- Bottom of a warehouse robot's welded frame; 300 yearly, indoors. Origin on the floor between the drive wheels; x across, y rearward, z up, mm.
- Neighbours stand at z 39; room down to z 32.
- Wall tabs, 5 thick (length): (±152.5,±150) along y (30); (±85.5,90) (14) and (±85.5,202) (20) along y; (±55,−187.5) (30) and (±190,187.5) (24) along x. Square tabs, 20: (±140,112).
- Passing through: wheels and rockers x 161–217, y ±73; reducers x 128–161, y ±38; casters, swing radius 51, (±142,−245), (±142,258); beam x ±58, y −273 to −227; its pivot x ±16, with 6 mm root fillets that reach ±21.2 at z 39, back to −190.
- Bumper rails outside: x ±234.5, tips y ±354.5, ends swept 10°.
- M5 from below: (±227,±160), (±227,±110), (±82,±334.2), (±126,±326.4), (±188,±312), (±66,90), (±66,289).
- M5 from above: (±92,−165), (±92,−75), (±53,−202).
- M4 from above: (±69,−122), (±109,61), (±109,173), (128,−167), (128,−55), (−127,−167), (−127,−121), (−127,−105), (−127,−59).
- M6 from below: (±173.5,−95), pulled up by 210 N.
- Battery: 11 kg, x ±82, y 45–326.

The plate locates every wall and lets six wheels through, so it is mostly a pattern of openings. Laser cutting from 5 mm S235 makes outline, wells, slots and holes in one setting, and the steel welds to the walls.

The outline follows the bumper rails 0.5 mm inside their outer face. The wheel wells run out to the edge, so a wheel can leave sideways. Each caster gets a 112 mm hole, 5 mm more in radius than its swing.

The slot for the beam's pivot is 44 mm wide and ends at y −189. The pivot's root fillets measure 42.3 mm across at the plate's top, so in a slot of 38 mm the pivot would stand 0.4 mm high on the edges. At 44 mm it has 0.8 mm of room on each side, and 1 mm at its back.

The walls' tab slots have 0.2 mm of play over the measured thickness, so that the walls stand in place before welding. Rolled plate can be thicker than its nominal size, so each lot for the walls is measured and its thickness entered in the program as `WALL_T`. The slots of a thicker wall grow away from the side where another wall or a square tab's plate stands against it. The 20 mm plate of the square tabs may measure 21 mm (EN 10029), 0.8 mm too much for slots of 20.2 mm. Their slots are therefore 21.2 mm wide for every lot; thinner plate has more room there, but the side walls, against which it stands, still locate it. The added width lies toward the robot's middle, with the outer edges at x ±150.1: at 21 mm the plates reach in to x ±129 and the slots to ±128.9, while a slot widened about x ±140 would end at ±129.4. Screws from below pass through clearance holes. Those from above find threads in the plate, so no nuts are needed underneath. Five millimetres gives an M5 one diameter of thread.

Two 90 × 100 mm windows under the battery take out about 0.35 kg each. Their corners have a 15 mm radius.

The model, in FreeCAD:

```python
"""Floor plate."""

import math
import FreeCAD as App
import Part
from FreeCAD import Vector

WIDTH = 500
LENGTH = 740
VEE = 10  # each half of a nose is swept back by this angle
BUMPER_R = 96
BUMPER_NOSE_R = 130
PLATE = 5
FLOOR_Z = 34
SIDE_X = 150
CROSS_Y = 185
TUNNEL_X = 83
TAB_PLAY = 0.2
WALL_T = 5  # thickness of the walls' plate, measured for each lot
SIDE_TAB, FRONT_TAB, REAR_TAB, TUNNEL_TABS = (150, 30), (55, 30), (190, 24), [(90, 14), (202, 20)]  # middle and length
DRIVE_WINDOW = (96, 132)
BOSS, BOSS_Y, BOSS_TAB = (136, 53, 21), 112, 20  # length, height and greatest thickness of the boss behind a rocker's pin; its 20 mm plate may measure 21 (EN 10029)
WHEEL_WELL, BEAM_WELL = (9, 174), (-251, 136, 52)  # middle and size of openings in the floor
FLOOR_WINDOW_Y, FLOOR_WINDOW = (115, 245), (90, 100)  # under the battery
RAIL_W, RAIL = 234.5, 15
RAIL_SCREW_X, SHELL_FOOT_X, RAIL_CORNER_SCREW_X = 82, 126, 188
RAIL_SCREW_Y = 160
SIDE_RAIL_SCREW = 110
CASTER_X = 142
CASTER_Y = 245
REAR_CASTER_Y = 258
CASTER_WELL = 112
BLOCK_SCREW_X = 53
BLOCK_SLOT_W = 44  # the root fillets of the pivot block's tongue measure 42.3 across at the floor's top
BLOCK_SCREW_Y = -202
ARM_T = 25  # beam and rockers share pin, bushes and pivot washer
PIN_COLLAR = (30, 4.5)
BUSH_FLANGE = (30, 1.5)
SPRING_Y = -95
REDUCER_FLANGE = (76, 10)
REDUCER_NECK = 23
RUNNER_X = 66
RUNNER_Y = (55, 324)
RUNNER_SCREW = 35
SHELF_SCREW_X = 92
SHELF_SCREW_Y = (-165, -75)
COMPUTER_Y = -122
COMPUTER_EAR = 69
CONTACTOR_X = -127
CONTACTOR_Y = (-144, -82)
CONTACTOR_EAR = 23
CONVERTER_AT = (128, -111)
SERVO_AT = (109, 117)
BOX_EAR = 56


def cos(angle):
    return math.cos(math.radians(angle))


def tan(angle):
    return math.tan(math.radians(angle))


BASE_REACH = (LENGTH / 2 - BUMPER_NOSE_R) * cos(VEE) + BUMPER_NOSE_R - WIDTH / 2  # a nose face lies this much further out than a side
FRONT_Y = -CROSS_Y - PLATE
BOSS_X = SIDE_X - BOSS[2] / 2
ROCKER_X = SIDE_X + PLATE + PIN_COLLAR[1] + BUSH_FLANGE[1]
ROCKER_MID = ROCKER_X + ARM_T / 2
MOTOR_X = ROCKER_X - REDUCER_FLANGE[1] - REDUCER_NECK
CLEAR = {3: 3.4, 4: 4.5, 5: 5.5, 6: 6.6, 8: 9, 12: 13}  # clearance holes by thread
SIDES = (1, -1)  # the robot's left and right
ENDS = (-1, 1)  # front, rear


def pair(u, v):
    return [(u, v), (-u, v)]


def four(u, v):
    return pair(u, -v) + pair(u, v)


def nose_y(half, x):
    """Where the front face of the base outline of that half width lies at x."""
    return abs(x) * tan(VEE) - (half + BASE_REACH) / cos(VEE)


RAIL_MID = RAIL_W - RAIL / 2
RAIL_CORNER_R = BUMPER_R + RAIL_MID - WIDTH / 2
RAIL_CORNER = (RAIL_MID - RAIL_CORNER_R, nose_y(RAIL_MID, RAIL_MID) + RAIL_CORNER_R * tan(45 - VEE / 2))  # centre of the rail's corner
RAIL_SCREWS = (pair(RAIL_MID, -RAIL_SCREW_Y) + pair(RAIL_SCREW_X, nose_y(RAIL_MID, RAIL_SCREW_X))
               + pair(RAIL_CORNER_SCREW_X, RAIL_CORNER[1] - math.sqrt(RAIL_CORNER_R ** 2 - (RAIL_CORNER_SCREW_X - RAIL_CORNER[0]) ** 2)))
SHELL_FEET = pair(SHELL_FOOT_X, nose_y(RAIL_MID, SHELL_FOOT_X))  # these screws go on through the rail into the shell's blocks
SIDE_RAIL_SCREWS = four(RAIL_MID, SIDE_RAIL_SCREW)
SPRINGS = pair(ROCKER_MID, SPRING_Y)
RUNNER_SCREWS = [p for y in (RUNNER_Y[0] + RUNNER_SCREW, RUNNER_Y[1] - RUNNER_SCREW) for p in pair(RUNNER_X, y)]
SHELF_SCREWS = [p for y in SHELF_SCREW_Y for p in pair(SHELF_SCREW_X, y)]
BOX_SCREWS = (pair(COMPUTER_EAR, COMPUTER_Y) + [(CONTACTOR_X, y + e * CONTACTOR_EAR) for y in CONTACTOR_Y for e in ENDS]
              + [(x, y + e * BOX_EAR) for x, y in (CONVERTER_AT, *pair(*SERVO_AT)) for e in ENDS])
CASTERS = pair(CASTER_X, -CASTER_Y) + pair(CASTER_X, REAR_CASTER_Y)


def upright(shape):
    """The vertical edges of a plate."""
    return [e for e in shape.Edges if e.BoundBox.ZLength > PLATE / 2]


def holes(points, d):
    """Cylinders through the floor."""
    return [Part.makeCylinder(d / 2, PLATE, Vector(x, y, FLOOR_Z)) for x, y in points]


def windows(points, length, width, radius=0):
    """Blocks through the floor, centred on the points."""
    blocks = []
    for x, y in points:
        block = Part.makeBox(length, width, PLATE, Vector(x - length / 2, y - width / 2, FLOOR_Z))
        blocks.append(block.makeFillet(radius, upright(block)) if radius else block)
    return blocks


def hexagon(half, reach):
    nose = (half + reach) / cos(VEE)
    shoulder = nose - half * tan(VEE)
    return [(0, -nose), (half, -shoulder), (half, shoulder), (0, nose), (-half, shoulder), (-half, -shoulder)]


def plan(half, corner_r, nose_r, reach):
    """A plate with the outline of the robot from above: straight sides, a V with a round tip at each end."""
    points = [Vector(x, y, FLOOR_Z) for x, y in hexagon(half, reach)]
    plate = Part.Face(Part.makePolygon(points + points[:1])).extrude(Vector(0, 0, PLATE))
    plate = plate.makeFillet(corner_r, [e for e in upright(plate) if abs(e.CenterOfMass.x) > 1])
    return plate.makeFillet(nose_r, [e for e in upright(plate) if abs(e.CenterOfMass.x) < 1])


def lower_plan(half):
    """Parallel to the bumper."""
    return plan(half, BUMPER_R + half - WIDTH / 2, BUMPER_NOSE_R + half - WIDTH / 2, BASE_REACH)


def tab_slots(along_y, along_x=(), play=TAB_PLAY):
    """Slots for the tabs of walls, each as (middle of the wall, middle of the tab, length)."""
    slots = []
    for x, y, length in along_y:
        slots += windows([(x, y)], WALL_T + play, length + play)
    for y, x, length in along_x:
        slots += windows([(x, y)], length + play, WALL_T + play)
    return slots


TUNNEL_SLOTS = [(s * (TUNNEL_X + PLATE - WALL_T / 2), *tab) for s in SIDES for tab in TUNNEL_TABS]  # the rear walls stand against the outer faces

floor = lower_plan(RAIL_W - 0.5)
cuts = windows(pair(WIDTH / 2, WHEEL_WELL[0]), 2 * (WIDTH / 2 - ROCKER_X + 1), WHEEL_WELL[1], 4)  # wheels and rockers
cuts += windows(pair(ROCKER_X, 0), 2 * (ROCKER_X - MOTOR_X + 2), DRIVE_WINDOW[0], 4)  # reducers
cuts += holes(CASTERS, CASTER_WELL)
cuts += windows([(0, BEAM_WELL[0])], *BEAM_WELL[1:], 4)
cuts += windows([(0, FRONT_Y - 20)], BLOCK_SLOT_W, 42)  # tongue of the pivot block, with 1 of room behind it
cuts += windows([(0, y) for y in FLOOR_WINDOW_Y], *FLOOR_WINDOW, 15)
cuts += tab_slots(TUNNEL_SLOTS + [(x, y, SIDE_TAB[1]) for x, y in four(SIDE_X + WALL_T / 2, SIDE_TAB[0])],
                  [(e * (CROSS_Y + WALL_T / 2), s * tab[0], tab[1]) for e, tab in zip(ENDS, (FRONT_TAB, REAR_TAB)) for s in SIDES])
cuts += windows(pair(BOSS_X, BOSS_Y), BOSS[2] + TAB_PLAY, BOSS_TAB + TAB_PLAY)
cuts += holes([(x, e * y) for x, y in RAIL_SCREWS + SHELL_FEET for e in ENDS] + SIDE_RAIL_SCREWS + RUNNER_SCREWS, CLEAR[5])
cuts += holes(SPRINGS, CLEAR[6])
cuts += holes(SHELF_SCREWS + pair(BLOCK_SCREW_X, BLOCK_SCREW_Y), 5)
cuts += holes(BOX_SCREWS, 4)

result = floor.cut(cuts).removeSplitter()
Part.show(result)
```
